One side of a guided vehicle is closed by a single wide door that must open past a fixed mast. Dimensions are from the vehicle's middle, along its length, and from the floor.

The opening runs from -248 to +248 mm and from 142 to 325 mm up. The mast stands against the outside of the skin, from +210 mm onwards and from 208 mm up.

Two hinges have their pins at -247.5, 180 and 292 mm up, each with two M3 screws 8.5 mm from the pin and 23 mm apart. A rating plate, M3 on 90 x 52, sits at -172, 280 mm up. A bolt bracket is spot welded inside near +130, 232 mm up, and holds the door against a column, one of two that stand 10 mm in from the skin's outer face. There is no outside handle. Indoors; 120 a year.

The door lies behind the mast, so a plain rectangle could not swing out. I notch its upper free corner from +209 mm outwards and from 207 mm upwards, which leaves 1 mm round the mast. Below the notch a tongue 64 mm high still closes the opening.

That tongue, and a length of 494 mm in 1.5 mm sheet, would make a floppy lower edge. I fold it inwards by 9 mm, which stiffens the whole length.

The sheet is DC01, so the bolt's bracket can be spot welded to it. It is laser cut and folded once. Gaps are 1 mm to the seams, to the deck and at the top.

Eight holes of 4.2 mm take M3 clinch nuts, four for the hinges and four for the rating plate.

CAD program (CadQuery, mm):

```python
"""Side door. It has no handle: its bolt is reached through a lid in the vehicle's top, and it is pushed open from inside."""

import cadquery as cq

CLINCH = {3: (4.2, 6.3, 1.5), 4: (5.4, 7.9, 2), 5: (6.4, 8.7, 2), 6: (8.7, 11, 4)}  # self-clinching nuts: hole, body and its height
SIDE = 250
BODY_TOP = 325
SKIN = 1.5
SEAM, GAP = 248, 1
DECK = 142  # top of the base plate, and the sill of all doors
HINGE_HOLES = (8.5, 11.5)
SIDE_HINGE_Z = (180, 292)
RATING_AT = (-172, 280)
RATING_HOLES = (90, 52)
STIFFENER = 9
MAST = 40
MAST_X = (230, 270)
MAST_FOOT = 208


def grid(dx, dy):
    return [(sx * dx / 2, sy * dy / 2) for sx in (-1, 1) for sy in (-1, 1)]


hinge_screws = [(-SEAM + GAP / 2 + HINGE_HOLES[0], z + s * HINGE_HOLES[1]) for z in SIDE_HINGE_Z for s in (-1, 1)]
rating_screws = [(RATING_AT[0] + x, RATING_AT[1] + z) for x, z in grid(*RATING_HOLES)]

front = cq.Workplane("XZ", origin=(0, -SIDE, 0))
bottom, top = DECK + GAP, BODY_TOP - GAP
bend = 2 * SKIN  # outer radius
mast_edge = MAST_X[0] - MAST / 2 - GAP

# the skin and its stiffening flange, bent from one sheet
door = (
    cq.Workplane("YZ")
    .moveTo(-SIDE, top)
    .lineTo(-SIDE, bottom + bend)
    .tangentArcPoint((-SIDE + bend, bottom), relative=False)
    .lineTo(-SIDE + STIFFENER, bottom)
    .lineTo(-SIDE + STIFFENER, bottom + SKIN)
    .lineTo(-SIDE + bend, bottom + SKIN)
    .tangentArcPoint((-SIDE + SKIN, bottom + bend), relative=False)
    .lineTo(-SIDE + SKIN, top)
    .close()
    .extrude(SEAM - GAP, both=True)
)

door = (
    door.copyWorkplane(front)
    .moveTo(mast_edge, MAST_FOOT - GAP)
    .rect(SEAM - mast_edge, BODY_TOP - MAST_FOOT + GAP, centered=False)
    .cutBlind(-2 * SKIN)  # clears the mast
    .copyWorkplane(front)
    .pushPoints(hinge_screws + rating_screws)
    .hole(CLINCH[3][0], 2 * SKIN)
)

result = door
```
